- Turns the arm of a micro servo, 90 degrees each way, with stops at 95. Heights start at the gear's underside.
- Driven from 6.0 mm away at 180 degrees: pinion of 7 teeth, module 0.4, 22.5 degrees, shift +0.35, tip circle 3.8 mm, up to 4.05.
- Feedback shaft from below: 1.2 mm thick, 0.9 mm over a flat that faces 0 degrees on its last 2.5 mm, tip at 3.8. It turns a sensor and must have no play in rotation.
- Cover: room 5.2 mm in radius, ceiling at 4.8, then a 4.09 mm bore to 5.9. Stop blocks hang from the ceiling to 4.2, from 110 to 135 degrees each side, radius 2.65 mm outward.
- Arms: 20-tooth spline, 3.9 mm, above 6.1; 1.7 mm tapping screw.
- Stall: 0.21 N m, with 21 N sideways at 7.9.
- Another wheel passes 0.2 mm below.
- 0 to 50 °C, damp. 50,000 a year.

The whole stall torque goes from teeth to arm, so I make wheel, neck and spline one piece, with no joint between. The centres ask for 23 teeth. They carry 210 / 4.6 = 46 N over a 4 mm face, about 80 MPa at the root, so the material is PA6-GF30, injection moulded. It bears a short stall but not a crash.

Little more than half the wheel ever meshes. The stop lug stands on the idle part, 30 degrees wide, so that it meets the blocks at 95 degrees. A 5.0 mm shoulder under the ceiling takes thrust with 0.15 mm of play.

The neck is 4.0 mm. The spline's 3.55 mm root, round a 1.4 mm screw hole, sees 24 MPa of shear.

The shaft is pressed 3.8 mm in. A round mouth takes the tilt, and two small ribs crush against the flat to remove play. The thick hub is cored from below between four ribs. The gate lies in a pit in one of them, so that the weld line falls in idle teeth.

The part in CadQuery (millimetres):

```python
"""Output gear, drawn at its height in the servo: its underside, the brief's zero, is at z = 19.1."""

from math import acos, cos, degrees, hypot, pi, radians, sin, tan
import cadquery as cq

WALL = 0.9
DRAFT = 0.5
TOWER_TOP = 24.7
GATE_PIT_D = 1.3
LEAD_IN = 0.15
BREAK = 0.1
FLOOR_TOP = 14.95
PAD_H = 0.15
THIN_WALL = 0.8
CEILING = TOWER_TOP - THIN_WALL
STAGES = [(0.2, 9, 47), (0.25, 9, 39), (0.4, 7, 23), (0.4, 7, 23)]
FORMS = [(20, 0.5, 1.35, 0.75, 0.25), (20, 0.5, 1.4, 0.7, 0.2), (25, 0.35, 1.25, 0.8, 0.15), (22.5, 0.35, 1.25, 0.7, 0.15)]
BACKLASHES = [0.05, 0.04, 0.02, 0.02]  # more where plain nylon swells, and the output feels it least
FACES, WHEEL_GAPS = [0.7, 1.2, 1.4, 4.0], [0.2, 0.3, 0.2, 0.2]  # each wheel's width and the room over it
END_PLAY = 0.15
PRESS = 0.015
WHEEL_Z = [FLOOR_TOP + PAD_H + sum(FACES[:k]) + sum(WHEEL_GAPS[:k]) for k in range(4)]
WHEEL_TOP = [z + face for z, face in zip(WHEEL_Z, FACES)]
CORING_R, CORING_DEPTH, CORING_RIBS = (1.7, 2.9), 2.8, 4  # coring of the output wheel
GEAR_GATE_R = 1.9
GATE_RELIEF = 0.4
GATE_ANGLES = [90, 360 / STAGES[2][1], 180 + 2 * 360 / STAGES[3][1], 180]  # on the undersides of the four gears
SHAFT_D = 1.2
SHAFT_TOP = 22.9
SHAFT_FLAT = 0.9
UPPER_FLAT_L = 2.5
CRUSH, CRUSH_RIB_R, CRUSH_RIB_PITCH = 0.04, 0.12, 0.5
SPLINE_TEETH, SPLINE_D, SPLINE_ROOT_D, SPLINE_Z, SPLINE_TOP = 20, 3.9, 3.55, 25.2, 28.0
SPLINE_CHAMFER, CROWN_D, CROWN_H = 0.25, 2.7, 0.08
NECK_D, ARM_HOLE_D = 4.0, 1.4
ARM_HOLE_DEPTH = 4.3
SHOULDER_D = 5.0
LUG_ANGLE = 30.0
LUG_R = 4.8


def level(z):
    return cq.Workplane("XY", origin=(0, 0, z))


def polar(r, angle):
    return (r * cos(radians(angle)), r * sin(radians(angle)))


def d_section(d, over_flat, press=0.0):
    """A shaft's end with its flat toward +x, or a hole that is tighter by press."""
    flat_x = over_flat - d / 2 - press / 2
    return cq.Sketch().circle((d - press) / 2).push([(flat_x + d / 2, 0)]).rect(d, d, mode="s").reset()


def sector(plane, r0, r1, start, end):
    middle = (start + end) / 2
    return (
        plane.moveTo(*polar(r0, start))
        .threePointArc(polar(r0, middle), polar(r0, end))
        .lineTo(*polar(r1, end))
        .threePointArc(polar(r1, middle), polar(r1, start))
        .close()
    )


def involute_gear(plane, module, teeth, pressure_angle, shift, addendum, dedendum, backlash, first_tooth):
    """Outline of a spur gear with round roots; first_tooth is the angle of one tooth's middle."""
    alpha = radians(pressure_angle)
    pitch_r = module * teeth / 2
    base_r, tip_r, root_r = pitch_r * cos(alpha), pitch_r + addendum * module, pitch_r - dedendum * module
    thickness = module * (pi / 2 + 2 * shift * tan(alpha)) - backlash / 2
    base_half = thickness / (2 * pitch_r) + tan(alpha) - alpha
    # The root's circle touches both flanks; where that would be under the base circle, it undercuts them from there.
    root_round = 0.0
    for _ in range(20):
        roll = acos(min(base_r / (root_r + root_round), 1))
        root_round = base_r * (pi / teeth - base_half + tan(roll) - roll)
    foot_r = hypot(base_r, max(base_r * tan(roll) - root_round, 0))
    radii = [foot_r + (tip_r - foot_r) * f for f in (0, 0.1, 0.35, 0.65, 1)]
    rolls = [acos(min(base_r / r, 1)) for r in radii]
    halves = [degrees(base_half - tan(a) + a) for a in rolls]
    step = 360 / teeth
    outline = plane.moveTo(*polar(foot_r, first_tooth - halves[0]))
    for k in range(teeth):
        middle = first_tooth + k * step
        rising = [polar(r, middle - half) for r, half in zip(radii, halves)]
        falling = [polar(r, middle + half) for r, half in zip(radii, halves)][::-1]
        outline = (
            outline.spline(rising[1:], includeCurrent=True)
            .threePointArc(polar(tip_r, middle), falling[0])
            .spline(falling[1:], includeCurrent=True)
            .threePointArc(polar(root_r, middle + step / 2), polar(foot_r, middle + step - halves[0]))
        )
    return outline.close()


def wheel_outline(stage, toward):
    """A stage's wheel, with a gap toward its pinion."""
    module, _, teeth = STAGES[stage]
    angle, shift, mate_addendum, addendum, clearance = FORMS[stage]
    return involute_gear(level(WHEEL_Z[stage]), module, teeth, angle, -shift, addendum, mate_addendum + clearance,
                         BACKLASHES[stage], toward + 180 / teeth)


def gate_place(stage):
    """Where a gear is gated: on the floor of its pit, or on the underside of the first stage's wheel, which has no pit."""
    r = sum(CORING_R) / 2 if stage == 3 else GEAR_GATE_R
    return (*polar(r, GATE_ANGLES[stage]), WHEEL_Z[stage] + (GATE_RELIEF if stage else 0))


def gate_pit(stage):
    """The pit that keeps the gate's stub off the wheel below."""
    x, y, z = gate_place(stage)
    return cq.Workplane(obj=cq.Solid.makeCone(GATE_PIT_D / 2 + LEAD_IN, GATE_PIT_D / 2 - BREAK, GATE_RELIEF,
                                              pnt=cq.Vector(x, y, z - GATE_RELIEF)))


shoulder, spline_end, step = CEILING - END_PLAY, SPLINE_TOP - CROWN_H, 360 / SPLINE_TEETH
flanks = ((SPLINE_ROOT_D, -0.42), (SPLINE_D, -0.14), (SPLINE_D, 0.14), (SPLINE_ROOT_D, 0.42))
spline_chamfer = (
    cq.Workplane("XZ")
    .polyline([(SPLINE_D / 2 - SPLINE_CHAMFER, spline_end),
               (SPLINE_D / 2 + SPLINE_CHAMFER, spline_end - 2 * SPLINE_CHAMFER),
               (SPLINE_D / 2 + SPLINE_CHAMFER, spline_end)])
    .close()
    .revolve(360, (0, 0), (0, 1))
)
spline = (
    level(SPLINE_Z)
    .polyline([polar(d / 2, (k + part) * step) for k in range(SPLINE_TEETH) for d, part in flanks])
    .close()
    .extrude(spline_end - SPLINE_Z)
    .cut(spline_chamfer)
)

# Wheel, thrust shoulder and stop lug; the lug stands on teeth that never mesh
gear = wheel_outline(3, 180).extrude(FACES[3])
gear = gear.union(level(WHEEL_TOP[3]).circle(SHOULDER_D / 2).extrude(shoulder - WHEEL_TOP[3]))
lug = sector(level(WHEEL_Z[3]), NECK_D / 2, LUG_R, -LUG_ANGLE / 2, LUG_ANGLE / 2)
gear = gear.union(lug.extrude(shoulder - WHEEL_Z[3]))

# Neck, spline and crown, with the pilot hole of the arm's screw
gear = (
    gear.union(level(shoulder).circle(NECK_D / 2).extrude(SPLINE_Z - shoulder))
    .union(spline)
    .union(level(spline_end).circle(CROWN_D / 2).extrude(CROWN_H))
)
arm_hole = cq.Solid.makeCone(ARM_HOLE_D / 2 - 0.04, ARM_HOLE_D / 2, ARM_HOLE_DEPTH,
                             pnt=cq.Vector(0, 0, SPLINE_TOP - ARM_HOLE_DEPTH))
gear = gear.cut(cq.Workplane(obj=arm_hole))

# Coring between ribs, and the gate's pit in one of them
coring = (
    cq.Sketch()
    .circle(CORING_R[1])
    .circle(CORING_R[0], mode="s")
    .parray(sum(CORING_R) / 2, 0, 360, CORING_RIBS)
    .rect(CORING_R[1], WALL, mode="s")
    .reset()
)
gear = gear.cut(level(WHEEL_Z[3]).placeSketch(coring).extrude(CORING_DEPTH, taper=2 * DRAFT))
gear = gear.cut(gate_pit(3))

# Socket of the feedback shaft, pressed in to its floor: a round mouth bears the tilt, and two crush ribs
# take all play from the flat
rib_x = SHAFT_FLAT - SHAFT_D / 2 - CRUSH + CRUSH_RIB_R
socket = (
    d_section(SHAFT_D, SHAFT_FLAT, PRESS)
    .push([(rib_x, -CRUSH_RIB_PITCH / 2), (rib_x, CRUSH_RIB_PITCH / 2)])
    .circle(CRUSH_RIB_R, mode="s")
    .reset()
)
gear = gear.cut(level(WHEEL_Z[3]).placeSketch(socket).extrude(SHAFT_TOP - WHEEL_Z[3]))
mouth_r, flat_z = (SHAFT_D - PRESS) / 2, SHAFT_TOP - UPPER_FLAT_L + BREAK
mouth = (
    cq.Workplane("XZ")
    .polyline([(0, WHEEL_Z[3]), (mouth_r + LEAD_IN, WHEEL_Z[3]), (mouth_r, WHEEL_Z[3] + LEAD_IN), (mouth_r, flat_z),
               (0, flat_z + SHAFT_D)])
    .close()
    .revolve(360, (0, 0), (0, 1))
)
gear = gear.cut(mouth)

result = gear
```
